Ten posts hold the load deck of a self-driving picking cart 70 mm above its middle plate, among electronics that are fitted later. The fitters tighten it with a common spanner. Each stands on the 4 mm plate over a 6.6 mm hole, in line with an M6 thread, 17 mm deep, in a lower post; the same joint has to clamp the plate to that lower post. On top lies the 5 mm deck, with a countersunk hole for an M6 x 20 screw at each post. Deck, shelves, mast and goods weigh up to 140 kg, and any one post should be able to bear all of it. The cart works indoors, and 3,000 posts are needed a year.

The post has to be a spacer, a screw and a nut in one. I turn it from 14 mm hexagon bar in 6061, so that a spanner holds it from the side and the flats need no machining.

The lower end is tapped M6, 17 mm deep, and an M6 x 30 threaded stud of class 8.8 steel is fixed 15 mm deep in it with thread lock. The stud stands out 15 mm. It passes the 4 mm plate and reaches 11 mm into the thread below, so tightening the post clamps the plate.

The upper end is tapped M6, 17 mm deep, too. The deck screw reaches 15 mm into it.

The smallest bearing area is the lower end face round the 6.6 mm hole, about 135 mm2. With all 1,370 N on one post that is 10 MPa, so the hexagon's size follows from the spanner and the threads, not from strength.

The stud is steel because of the common spanner. The 10 N m usual for an M6 screw pulls with about 10 / (0.2 x 0.006) = 8,300 N. In a stud turned from the bar itself, with a relief of 4.6 mm diameter next to the shoulder, that would be 500 MPa in the relief's 16.6 mm2; 6061-T6 breaks at about 310 MPa. The same pull is about 410 MPa in the steel stud's 20.1 mm2, and this steel yields at 640 MPa.

The model, in CadQuery, is the post without its bought stud:

```python
"""Upper pillar. An M6 x 30 steel stud is fixed 15 mm deep in its lower end."""

import math
import cadquery as cq

PITCH = {3: 0.5, 4: 0.7, 5: 0.8, 6: 1, 8: 1.25, 12: 1.75}  # ISO coarse threads
UPPER_PILLAR = 70
PILLAR_AF = 14
END_THREAD = 17  # depth of the M6 threads in the ends of a bar


def turned(profile):
    """A solid of revolution about z from (radius, z) corners."""
    return cq.Workplane("XZ").polyline(profile).close().revolve(360, (0, 0, 0), (0, 1, 0))


def drill_point(d):
    return d / 2 / math.tan(math.radians(59))


def blind_thread(d, depth):
    """The room that tap drill and tap take, from z = 0 downward."""
    core, drilled = d - PITCH[d], depth + 3 * PITCH[d]
    return turned([(0, 0), (d / 2, 0), (d / 2, -depth), (core / 2, -depth), (core / 2, -drilled), (0, -drilled - drill_point(core))])


end_thread = blind_thread(6, END_THREAD)

pillar = (
    cq.Workplane("XY")
    .polygon(6, PILLAR_AF / math.cos(math.radians(30)))
    .extrude(UPPER_PILLAR)
    .cut(end_thread.translate((0, 0, UPPER_PILLAR)))
    .cut(end_thread.rotate((0, 0, 0), (1, 0, 0), 180))
)

result = pillar
```
